Closing the fan end of a 0.75 kW conveyor motor, this shield carries a 47 x 14 mm bearing with up to 290 N across the shaft, and must let it slide against a 2.2 mm wave washer of 90 N. From the frame's end face outward, the bearing lies at -5 to 9 mm, a 35 x 7 mm shaft seal ends at 19 mm and the fan starts at 22 mm; the shield centres in the frame's 110 mm bore, the winding reaches out to 2.5 mm at up to 48 mm from the axis, and four M5 rods on a 130 mm circle, at 45 degrees, pull with 3 kN each. The same corners hold a cowl, 134 mm across flats inside, by radial M4 screws at 8.5 mm, 73 mm from the axis; air must pass inside it, and 5,000 a year face dust and hosing.

Air has to get past this shield, so its plate is round and only 116 mm across. That leaves 9 mm to each flat of the cowl, and only the four ears stand in the stream. It is die cast in A380 with a 3 mm plate, and the seats are turned.

The plate is dished outward. Its inner face lies 7 mm beyond the frame's end, which keeps 4.5 mm of air behind the winding. The bearing seat is 16.2 mm deep, for the bearing and the pressed washer, and the seal sits behind it in the same hub.

The rods pull 7 mm outside the plate's edge. 3 kN x 7 mm on an ear section of about 17 x 12.5 mm gives roughly 50 MPa, which the alloy stands. A cored hole in each ear's root avoids a thick lump of metal, and a 4 mm wide rib runs from each ear to the hub.

CAD program (build123d, mm):

```python
"""Rear shield."""

import math
from collections import namedtuple
from build123d import *

UP = (Align.CENTER, Align.CENTER, Align.MIN)
DOWN = (Align.CENTER, Align.CENTER, Align.MAX)
DRAFT = 1
BREAK = 0.5  # chamfer on turned edges
CLEAR = {2.5: 2.9, 4: 4.5, 5: 5.5, 6: 6.6, 12: 13.5}


def polar(radius, angle, centre=(0, 0)):
    return centre[0] + radius * math.cos(math.radians(angle)), centre[1] + radius * math.sin(math.radians(angle))


Ring = namedtuple("Ring", "bore outer width")
MOTOR_BEARING = Ring(20, 47, 14)
MOTOR_SEAL = Ring(20, 35, 7)
WAVE = Ring(39.2, 46.6, 2.2)
FRAME_X = 141
FRAME_L = 120
REAR_X = FRAME_X + FRAME_L
SPIGOT_H = 4
SPIGOT_BORE = 104
SPIGOT_PLAY = 0.03
REAR_BEARING_Z, REAR_HUB_Z, REAR_DISH_Z, REAR_EAR_T, REAR_EAR_R = -5, 19, 10, 12.5, 73
REAR_EAR, REAR_RIB_W = [(52.5, -13), (REAR_EAR_R, -5.5), (REAR_EAR_R, 5.5), (52.5, 13)], 4
REAR_FLOOR_Z = REAR_BEARING_Z + MOTOR_BEARING.width + WAVE.width
DIAGONALS = (45, 135, 225, 315)
TIE_R = 65
TIE_AT = [polar(TIE_R, a) for a in DIAGONALS]
FRAME_BORE = 110
SHELL_R = 58
COWL_SCREW_X = 269.5


def revolved(points, rounds=()):
    """A solid about Z from (radius, z) points; rounds are (point, fillet radius)."""
    with BuildPart() as body:
        with BuildSketch(Plane.XZ) as section:
            Polygon(*points, align=None)
            for point, radius in rounds:
                fillet(section.vertices().sort_by_distance(point)[0], radius)
        revolve(axis=Axis.Z)
    return body.part


def lead_in(d, side=BREAK):
    """The 30 degree chamfer at the mouth of a bore that runs up from z = 0."""
    return revolved([(0, 0), (d / 2 + side, 0), (d / 2 - side, 2 * side * math.sqrt(3)), (0, 2 * side * math.sqrt(3))])


def rim_edge(part, z):
    """The largest circle at that height."""
    return part.edges().filter_by(GeomType.CIRCLE).filter_by_position(Axis.Z, z - 0.01, z + 0.01).sort_by(SortBy.RADIUS)[-1]


def slot_pattern(outline, count, radius):
    with BuildSketch() as one:
        Polygon(*outline, align=None)
        fillet(one.vertices(), radius)
    with BuildSketch() as pattern, PolarLocations(0, count, 180 / count):
        add(one.sketch)
    return pattern.sketch


def cowl_screw_planes(z):
    return [Plane((*polar(REAR_EAR_R, a), z), z_dir=polar(1, a)) for a in DIAGONALS]


def rear_shield_body():
    spigot, seat, floor = (FRAME_BORE - SPIGOT_PLAY) / 2, MOTOR_BEARING.outer / 2, REAR_DISH_Z - 3
    rim, inside = (SHELL_R - 0.3, REAR_DISH_Z), [(seat + 4, floor), (SPIGOT_BORE / 2 - 0.2, floor)]
    with BuildPart() as body:
        add(revolved([(0, REAR_BEARING_Z), (seat + 3.4, REAR_BEARING_Z), *inside, (SPIGOT_BORE / 2 + 0.4, -SPIGOT_H), (spigot, -SPIGOT_H), (spigot, 0), (SHELL_R, 0), rim,
                      (seat + 4, REAR_DISH_Z), (seat + 3, REAR_FLOOR_Z + 3), (seat - 2, REAR_FLOOR_Z + 4), (seat - 2.5, REAR_HUB_Z), (0, REAR_HUB_Z)],
                     [(rim, 4), *[(corner, 1.5) for corner in inside]]))
        extrude(slot_pattern(REAR_EAR, len(DIAGONALS), 2.5), REAR_EAR_T, taper=DRAFT)
        with BuildSketch(Plane.XY.offset(REAR_DISH_Z)), PolarLocations(seat + 1, len(DIAGONALS), DIAGONALS[0]):  # ribs from the ears to the hub
            Rectangle(spigot - seat - 2.5, REAR_RIB_W, align=(Align.MIN, Align.CENTER))
        extrude(amount=REAR_EAR_T - REAR_DISH_Z, taper=5)
        with Locations(*TIE_AT):
            Cone(CLEAR[5] / 2 + 0.4, CLEAR[5] / 2, REAR_EAR_T, align=UP, mode=Mode.SUBTRACT)
        with Locations(*[(*polar(SHELL_R - 1, a), REAR_EAR_T) for a in DIAGONALS]):  # the ears' roots are cored out
            Cone(2, 2.5, REAR_EAR_T - 3, align=DOWN, mode=Mode.SUBTRACT)
    return body.part


with BuildPart() as shield:
    add(rear_shield_body())
    chamfer(rim_edge(shield, -SPIGOT_H), BREAK)
    with Locations(Plane.XY.offset(REAR_BEARING_Z).reverse()):
        CounterBoreHole(MOTOR_SEAL.outer / 2, MOTOR_BEARING.outer / 2, REAR_FLOOR_Z - REAR_BEARING_Z)
    for mouth, ring in ((Plane.XY.offset(REAR_BEARING_Z), MOTOR_BEARING), (Plane.XY.offset(REAR_HUB_Z).reverse(), MOTOR_SEAL)):
        add(mouth * lead_in(ring.outer), mode=Mode.SUBTRACT)
    with Locations(*cowl_screw_planes(COWL_SCREW_X - REAR_X)):
        Cylinder(2, REAR_EAR_R - TIE_R, align=DOWN, mode=Mode.SUBTRACT)  # M4

result = shield.part
```
